Two upright columns guide the lifting carriage of a warehouse robot; the lift screws take the weight and the columns take the side forces. Each stands in a 25 mm bore, 25 mm deep, in an aluminium base 35 mm thick; an 11 mm hole for an M10 screw goes through the 10 mm left under it. A dry bush, 25 mm in bore and 20 mm long, slides on it, with its middle 12.5 mm above the base when lowered and 60 mm higher when raised. The upper hard stop has to act 61 mm above the lowered position, where a step in the carriage's sleeve, 24 mm above the base when lowered, meets a 30 mm washer on the column's end. Allow 1 kN sideways at any height. It works indoors, without grease, and we need 800 a year.

A dry bush needs a hard, smooth shaft, so the column is 42CrMo4, turned, induction hardened where the bush runs, and ground to 24.96 mm. That leaves 0.04 mm of play.

The stop sets the height: 24 + 61 = 85 mm above the base. Another 25 mm goes down into the base, so the whole column is 110 mm long. That lower part is 25.04 mm across and presses into the bore.

The worst bending comes with the carriage raised, 72.5 mm above the base: 1 kN x 72.5 mm / 1,490 mm³ = 49 MPa, with the lower thread's hole taken off the section. The column gives about 0.03 mm there, less than its own play.

Both ends have an M10 thread. The lower one pulls the column down into the base from beneath, and the upper one holds the stop washer. A 1 mm chamfer at the top leads into the bush.

The part in OpenSCAD (millimetres):

```openscad
// Guide column, upright. z = 0 is the floor under the robot; the base's top is at z = 82.

$fn = 96;

STROKE = 60;
OVERRUN = 1;
BASE_Z = 47;
BASE_T = 35;
BASE_TOP = BASE_Z + BASE_T;
THRUST = [15, 60, 25];
SEAT_Z = BASE_TOP - THRUST[2];
COLUMN_D = 25;
COLUMN_PLAY = 0.04;
COLUMN_PRESS = 0.04;
GUIDE_STEP = 106;
COLUMN_TOP = GUIDE_STEP + STROKE + OVERRUN;
PITCH = 1.5;  // M10
THREAD = 25;  // depth of blind threads
eps = 0.01;

// A hole from the origin up, open below.
module bore(d, depth) {
    translate([0, 0, -eps])
        cylinder(d = d, h = depth + eps);
}

// Blind thread, over the deeper hole of the tap drill.
module tap(size, depth) {
    bore(size, depth);
    bore(size - PITCH, depth + 1.5 * PITCH);
}

COLUMN_RUN = (COLUMN_D - COLUMN_PLAY) / 2;
COLUMN_PLUG = (COLUMN_D + COLUMN_PRESS) / 2;
COLUMN_OUTSIDE = [
    [COLUMN_RUN - 1, COLUMN_TOP],
    [COLUMN_RUN, COLUMN_TOP - 1],
    [COLUMN_RUN, BASE_TOP - 1],
    [COLUMN_PLUG, BASE_TOP - 1],
    [COLUMN_PLUG, SEAT_Z + 1],
    [COLUMN_PLUG - 1, SEAT_Z]
];

module column() {
    difference() {
        rotate_extrude()
            polygon(concat([[0, COLUMN_TOP]], COLUMN_OUTSIDE, [[0, SEAT_Z]]));
        translate([0, 0, SEAT_Z])
            tap(10, THREAD);
        translate([0, 0, COLUMN_TOP])
            mirror([0, 0, 1])
                tap(10, THREAD);
    }
}

column();
```
